This cover closes one end of a low driverless vehicle over its electronics. 100 a year; painted, indoors.

Datum: the vehicle's centre at floor level, x towards this end, z up.

- The body below ends at x = 728 and y = ±338. A scanner looks out beneath z = 140. A lifting deck ends at x = 527 and passes close by.
- A support stands inside, 490 mm wide as far as x = 559, then narrowing at 45° a side to 330 mm at x = 639. Its top is level at z = 196 as far as x = 650, then falls at 15°. It should take a foot of 800 N, with 0.5 mm of clearance. Beyond it, four steel tabs, one at each side and each corner, reach up under the cover to bear a foot, with the same clearance.
- Three screw sockets are bonded in, with collars 32 × 23 mm: at the end face's middle, and in both sides at x = 552, all at z = 162.
- A touchscreen sits near (641, 255), tilted outward: body 72 × 100, four M3 studs on 82 × 110.
- Nothing may stand above z = 205.

At 676 mm wide and 100 a year, an injection mould would never pay. I vacuum-form ABS into a simple female mould, which gives a clean outer face, and rout the openings.

Forming sets the shape. The sides have 1.5° of draft, the edges are rounded by 5 mm, and the depth is only 58.5 mm. The wall is 2.5 mm after forming.

The top is at 199 mm, so the inner face lies 0.5 mm over the support. Facets at 15° follow the support at the end, and repeat across the two corners. One corner facet carries the screen.

The shell starts at x = 529, 2 mm from the deck. Its rim ends at z = 140.5.

The inner face is the free side of the sheet and varies in thickness, so it is spot-faced to 1.9 mm under the screen's nuts. The socket openings leave 0.1 mm all round for glue.

The model, in build123d:

```python
"""Rear cover."""

import functools
import math
from build123d import *

HALF_L, HALF_W = 728, 338
SEAM_X, SEAM = 528, 1  # where sides and ends meet, and the gap between skin pieces
BAND_Z = 140
COVER_X, COVER_TOP, COVER_T, COVER_CUT, COVER_CUT_R = SEAM_X + SEAM, 199, 2.5, 45, 40
COVER_EDGE, COVER_DRAFT = 5, 1.5
COVER_Z, SHEET_PLAY = BAND_Z + SEAM / 2, 0.5  # the formed sheet's thickness varies by this
COLLAR, GLUE = 1, 0.1  # sockets and wells are glued by a collar into routed openings
SLOPE, FRONT_CREASE, CORNER_CREASE = 15, 650, 577  # the creases' distances from the vehicle's centre
SOCKET_X, SOCKET_Z, POCKET, SOCKET = 552, 162, (30, 21, 2), (34, 27, 11)
SOCKET_WINDOW = (POCKET[0] + 2 * (COLLAR + GLUE), POCKET[1] + 2 * (COLLAR + GLUE), POCKET[2] + COLLAR + GLUE)
SPOT_D, SPOT_T = 9, 1.9  # the free side of the formed sheet is spot-faced under the screen's nuts
SCREEN_AT = (641, 255)
SCREEN_CUT = (74, 102, 4)
SCREEN_STUDS = (82, 110)
CLEAR = {3: 3.4, 4: 4.5, 5: 5.5, 6: 6.6, 8: 9, 10: 11}
DOWN = (Align.CENTER, Align.CENTER, Align.MAX)
CUT = Mode.SUBTRACT


def four(dx, dy, at=(0, 0)):
    """The corners of a rectangle."""
    return [(at[0] + sx * dx / 2, at[1] + sy * dy / 2) for sx, sy in ((1, 1), (1, -1), (-1, -1), (-1, 1))]


def mirrored(half):
    """A closed outline from its half at +y."""
    return [*half, *[(x, -y) for x, y in reversed(half) if y]]


def facing(origin, axis):
    """A place whose z points along the axis, with its y upright if the axis is level."""
    return Location(Plane(origin, x_dir=Vector(0, 0, 1).cross(Vector(axis)) if not axis[2] else (1, 0, 0), z_dir=axis))


def facet(turn, crease):
    """The plane of a cover facet, from the middle of its crease; x runs downhill."""
    return Rot(0, 0, turn) * Pos(crease, 0, COVER_TOP) * Rot(0, SLOPE, 0)


def drilled(d, depth, places):
    with Locations(*places):
        Cylinder(d / 2, depth, align=DOWN, mode=CUT)


OUTWARD = (1, 0, 0)
SOCKET_INSET = (SOCKET_Z - BAND_Z) * math.tan(math.radians(COVER_DRAFT)) + COVER_T + SHEET_PLAY + SOCKET[2]
SOCKET_PLACES = [facing((HALF_L - SOCKET_INSET, 0, SOCKET_Z), OUTWARD), *[facing((SOCKET_X, s * (HALF_W - SOCKET_INSET), SOCKET_Z), (0, s, 0)) for s in (1, -1)]]
SCREEN_PLACE = facet(45, CORNER_CREASE) * Pos((sum(SCREEN_AT) / math.sqrt(2) - CORNER_CREASE) / math.cos(math.radians(SLOPE)), (SCREEN_AT[1] - SCREEN_AT[0]) / math.sqrt(2))
SCREEN_NUTS = [SCREEN_PLACE * Pos(*p, -SPOT_T) for p in four(*SCREEN_STUDS)]


@functools.cache
def cover_body(inset):
    """The cover as a solid, that far inside its outer face. It runs on below its rim."""
    foot, edge = 20, COVER_EDGE + inset / 5  # the sheet bridges its inside corners a little
    grow = foot * math.tan(math.radians(COVER_DRAFT)) - edge
    x, y, cut = HALF_L + grow, HALF_W + grow, COVER_CUT + grow * (2 - math.sqrt(2))
    with BuildPart(mode=Mode.PRIVATE) as body:
        with BuildSketch(Plane.XY.offset(BAND_Z - foot)) as plan:
            Polygon(*mirrored([(x, y - cut), (x - cut, y), (COVER_X - grow, y)]), align=None)
            fillet([v for v in plan.vertices() if v.X > FRONT_CREASE], COVER_CUT_R + grow)
        extrude(amount=COVER_TOP - edge - BAND_Z + foot, taper=COVER_DRAFT)
        for turn, crease in ((0, FRONT_CREASE), (45, CORNER_CREASE), (-45, CORNER_CREASE)):
            split(bisect_by=Plane(facet(turn, crease) * Pos(0, 0, -edge)), keep=Keep.BOTTOM)
        offset(amount=edge - inset, kind=Kind.ARC)
    return body.part


wells = []  # the front cover has two, for its lamp and antenna; this one has none

outside, inside = cover_body(0), cover_body(COVER_T)
with BuildPart() as cover:
    add(outside)
    add(inside, mode=CUT)
    split(bisect_by=Plane.XY.offset(COVER_Z))
    with BuildSketch(*[Plane(at * Pos(0, 0, SOCKET[2] - 2)) for at in SOCKET_PLACES]):
        RectangleRounded(*SOCKET_WINDOW)
    extrude(amount=10, mode=CUT)
    with BuildSketch(Plane(SCREEN_PLACE * Pos(0, 0, 1))):
        RectangleRounded(*SCREEN_CUT)
        with Locations(*four(*SCREEN_STUDS)):
            Circle(CLEAR[3] / 2)
    extrude(amount=-COVER_T - 2, mode=CUT)
    drilled(SPOT_D, 2, SCREEN_NUTS)
    for at, d, floor in wells:
        drilled(d + 2 * (COLLAR + GLUE), COVER_TOP - floor, [(*at, COVER_TOP)])

result = cover.part
```
